This is the pipette's lower end: it carries the disposable tip and houses the piston seal. Users unscrew it for cleaning. Heights count from the handle's seating face, up positive.

- Handle: M18 x 1 internal thread, 0 to +8; its outer rim ends at -10.
- Tip: bore 5.2 mm at the mouth, narrowing 0.07 per mm; rim at about -100.5, pressed on with 20 N.
- Ejector sleeve around the part, sliding 7 mm down: bore 6.0 at -96, 7.6 at -45, 13.2 at -30, 16.2 at its top, -2.5.
- Piston: 4 mm, its end reaching -46.6. O-ring 3.8 x 1.5.
- Seal bush: 9.4 mm flange seated at -13, with a spigot 6.4 across and 0.9 long below. A 9 mm spring presses on it with up to 8.4 N.
- The piston head, 11.4 mm across at most, comes down to +5.

Sample vapour, ethanol, steam at 121 °C. 50,000 a year.

One moulding in PVDF, which stands the vapour, ethanol and steam, joins thread, seal seat and nose without another joint that could leak.

The gland is 6.6 mm across, so the 1.5 mm ring is squeezed into 1.3 mm, or 13%. It is 2.5 mm deep; the bush's spigot leaves 1.6 mm, which keeps the ring from shuttling. The bush's flange rests on the cone, so the spring does not load the ring.

The nose measures 4.75 mm at its end and widens 0.07 per mm for 10 mm, as the tip does. They touch at (5.2 - 4.75) / 0.07 = 6.4 mm, and further pushing stretches the tip into a seal.

Round the piston the bore narrows from 4.9 to 4.3 mm. Below that it shrinks to 2.6 mm, where two core pins meet, and opens again to 3.1 mm at the nose. Nose and seal seat each lie whole in one mould half, so no parting line crosses them. A 12 mm hexagon extends 5.5 mm below the handle's rim for a spanner.

The part in build123d (millimetres):

```python
"""Tip cone. Here Z counts from the handle's lower rim, 10 mm below its seating face, so the seating face is at Z = 10."""

from math import radians, tan
from build123d import *

DRAFT = 0.6
CUT = Mode.SUBTRACT
TIP_Z = -90.5
NOSE_D, NOSE_TAPER, NOSE_L, NOSE_LEAD, NOSE_SEAT = 4.75, 0.07, 10, 0.5, 6.7
NOSE_Z = TIP_Z - NOSE_SEAT
SLEEVE_END_Z = -86
BODY_THREAD = 18
THREAD_L = 7
MOUTH_Z = 10
BUSH_D = 9.4
SEAL_Z = -3
GLAND_D = 6.6
GLAND_H = 2.5
PINS_MEET_Z, CONE_HEX = -72, 12  # narrowest place of the air passage; spanner size


def lean(length):
    return length * tan(radians(DRAFT))


def outline(*run, plane=Plane.XZ):
    """A closed outline through corners; a list among them is a smooth curve."""
    ends = [(step[0], step[-1]) if isinstance(step, list) else (step, step) for step in run]
    with BuildSketch(plane) as sketch:
        with BuildLine():
            for step, (_, last), (following, _) in zip(run, ends, ends[1:] + ends[:1]):
                if isinstance(step, list):
                    Spline(*step)
                Line(last, following)
        make_face()
    return sketch.sketch


r, top, gland, nose = BODY_THREAD / 2, MOUTH_Z + THREAD_L, SEAL_Z - GLAND_H, NOSE_D / 2
with BuildPart() as cone:
    revolve(outline((nose - 0.4, NOSE_Z), (nose + NOSE_TAPER * NOSE_LEAD / 2, NOSE_Z + NOSE_LEAD), (nose + NOSE_TAPER * NOSE_L / 2, NOSE_Z + NOSE_L), (2.85, SLEEVE_END_Z),
                    (3.6, -28), (4.1, -10), (5.8, gland), (5.95, 4), (7.5, MOUTH_Z - 2), (9.55, MOUTH_Z - 2), (9.6, MOUTH_Z), (r, MOUTH_Z), (r, top - 0.5), (r - 0.5, top), (0, top), (0, NOSE_Z)), Axis.Z)
    with BuildSketch(Plane.XY.offset(MOUTH_Z - 2)):  # for a spanner, below the handle's rim
        RegularPolygon(CONE_HEX / 2 + lean(MOUTH_Z - 2), 6, major_radius=False)
    extrude(amount=gland - MOUTH_Z + 2, taper=DRAFT)
    revolve(outline((0, top), (7, top), (6.9, MOUTH_Z + 1), (4.9, 5), (BUSH_D / 2 + 0.1, SEAL_Z), (GLAND_D / 2 + 0.25, SEAL_Z), (GLAND_D / 2, SEAL_Z - 0.6), (GLAND_D / 2, gland),
                    (2.45, gland), (2.13, -39), (1.3, PINS_MEET_Z), (1.53, NOSE_Z), (0, NOSE_Z)), Axis.Z, mode=CUT)

result = cone.part
```
